Job: close the gap between a guide rail's side and the carriage's leg from below, over the carriage's whole length, against fine chips and coolant. Grease is on the inside. Two per carriage make 40,000 a year.

Sizes are from the rail's middle and from a datum 6 mm above its foot. The rail's side is 14 out. The leg starts 15 out and is flat underneath at height 3.5, as far as 23. The steel body is 80.6 long. At each end a cap 12.6 thick has a slot from height 1.5 to 3.5, between 16.7 and 23 out, with a rib up to 1.9 inboard of it. The slots are all that holds the seal. End seals close both slots, 105.8 apart, and must not be pushed off. A steel strip, 5 x 103 x 0.46, stiffens the seal; its middle is 19.5 out. Drag should stay low, at 5 to 50 °C.

Nitrile stands both the grease and the coolant, and it cures straight onto the primed strip, so no glue or clip is needed. The strip lies flush in the top face, where the mould can hold it.

The lip slopes down and inward to 13.65 out, which overlaps the rail by 0.35. Behind it the rubber thins to 1.2 at the neck, so the lip bends and doesn't push hard. It ends in a flat about 0.9 wide, because a knife edge would mould badly and tear.

The main part is 2.1 thick. In the caps' 2.0 slots it is squeezed by 0.1, which holds it up against the leg. Its inner edge stands behind the caps' ribs, so drag on the lip can't pull it toward the rail. The length is 105.5, 0.3 short of the end seals, so it can't lift them.

CAD program (OpenSCAD, mm):

```openscad
// Bottom seal.

$fn = 96;

RAIL_W = 28;
CHANNEL_X = RAIL_W / 2 + 1;
BODY_L = 80.6;
CAP_T = 12.6;
PLAY = 0.1;
LIP_GRIP = 0.25;
WIPER_IN = 16.7;
WIPER_OUT = 23;
WIPER_LOW = 1.4;
WIPER_HIGH = 3.5;
WIPER_TIP = 1.9;
WIPER_NECK = 2.3;
WIPER_LIP = 0.7;
WIPER_END_PLAY = 0.3;
WIPER_L = BODY_L + 2 * CAP_T - WIPER_END_PLAY;
STRIP_W = 5;
STRIP_T = 0.46;
STRIP_L = 103;
STRIP_R = 1;
STRIP_X = 19.5;

tip = RAIL_W / 2 - LIP_GRIP - PLAY;
eps = 0.01;

module wiper() {
    linear_extrude(WIPER_L, center = true)
        polygon([
            [WIPER_OUT, WIPER_LOW],
            [WIPER_OUT, WIPER_HIGH],
            [CHANNEL_X, WIPER_HIGH],
            [tip, WIPER_TIP],
            [tip + WIPER_LIP, WIPER_LOW],
            [tip + 2 * WIPER_LIP, WIPER_NECK],
            [WIPER_IN, WIPER_NECK],
            [WIPER_IN, WIPER_LOW]
        ]);
}

module strip_pocket() {
    translate([STRIP_X, WIPER_HIGH + eps, 0])
        rotate([90, 0, 0])
            linear_extrude(STRIP_T + eps)
                offset(r = STRIP_R)
                    square([STRIP_W - 2 * STRIP_R, STRIP_L - 2 * STRIP_R], center = true);
}

difference() {
    wiper();
    strip_pocket();
}
```
